A battery pack slides into its bay over a spring leaf, and has to stay in until a finger presses the leaf down. This part sits on the leaf and does the holding.

Datum: the leaf's top face and its free end. The pack moves toward that end and comes to rest just beyond it. Its underside runs 3.4 mm above the leaf, and its nose has a 2 mm chamfer. The leaf is 36 mm wide and 0.6 mm thick, and its last 46 mm are free to bend. Two 2.9 mm holes, 12 mm apart and 5 mm back from its end, take M2.5 × 6 screws from below. The end can dip by 4 mm at most. Keep the leaf free from 22 mm behind its end, for the finger.

A spring pushes the pack back against the part with 19 N. Nothing magnetic. 1,200 a year.

The pack has to push the leaf down on its way in, and must not do so on its way back. So one end is a ramp and the other a square face, flush with the leaf's end. At 5.7 mm high the part stands 2.3 mm into the pack's path. The leaf tilts as it dips, so the pack bears on the ramp's upper edge, 9 mm back from the leaf's end and 37 mm from its root. Pressed down 2.3 mm there, the leaf slopes by 1.5 × 2.3 / 37 = 0.093, and its end dips 2.3 + 9 × 0.093 = 3.1 mm, within the 4 mm that it can. Over the part's 22 mm width the 2.3 mm gives 51 mm² of contact, and 19 N makes only 0.4 MPa.

The ramp climbs from 1.5 to 5.7 mm over 10 mm, about 23°, and its foot lies below the pack's nose. Behind it a 9 mm flat keeps full height over the screws, whose 5.4 mm of reach stays inside. The whole part is 19 mm long, which leaves the finger its room.

Acetal slides well on the plastic pack and isn't magnetic. The section is constant, so I saw the part from a profile and tap two M2.5 holes.

The model, in build123d:

```python
"""Latch catch. The pack rides up its ramp and drops in behind it; y = 0 is the square face."""

from build123d import *

LATCH_END = -149
CATCH_W, CATCH_L, CATCH_H, CATCH_RAMP, CATCH_SCREW_X = 22, 19, 5.7, 10, 6
CATCH_SCREW_Y = LATCH_END - 5
CUT = Mode.SUBTRACT


def outline(*points):
    """A polygon; a point's third number rounds that corner."""
    with BuildSketch() as sketch:
        Polygon(*[p[:2] for p in points], align=None)
        for x, y, r in (p for p in points if len(p) > 2):
            fillet(sketch.vertices().sort_by_distance((x, y, 0))[0], r)
    face = sketch.face()
    return face if face.normal_at().Z > 0 else -face


def discs(d, places):
    with BuildSketch() as sketch:
        with Locations(*places):
            Circle(d / 2)
    return sketch.sketch


def side(x):
    """A plane for sketches in y and z; it extrudes toward +x."""
    return Plane.YZ.offset(x)


CATCH_SECTION = [(-CATCH_L, 0), (0, 0), (0, CATCH_H), (CATCH_RAMP - CATCH_L, CATCH_H), (-CATCH_L, 1.5)]

with BuildPart() as catch:
    extrude(side(0) * outline(*CATCH_SECTION), CATCH_W / 2, both=True)
    extrude(discs(2.5, [(s * CATCH_SCREW_X, CATCH_SCREW_Y - LATCH_END) for s in (-1, 1)]), CATCH_H, mode=CUT)

result = catch.part
```
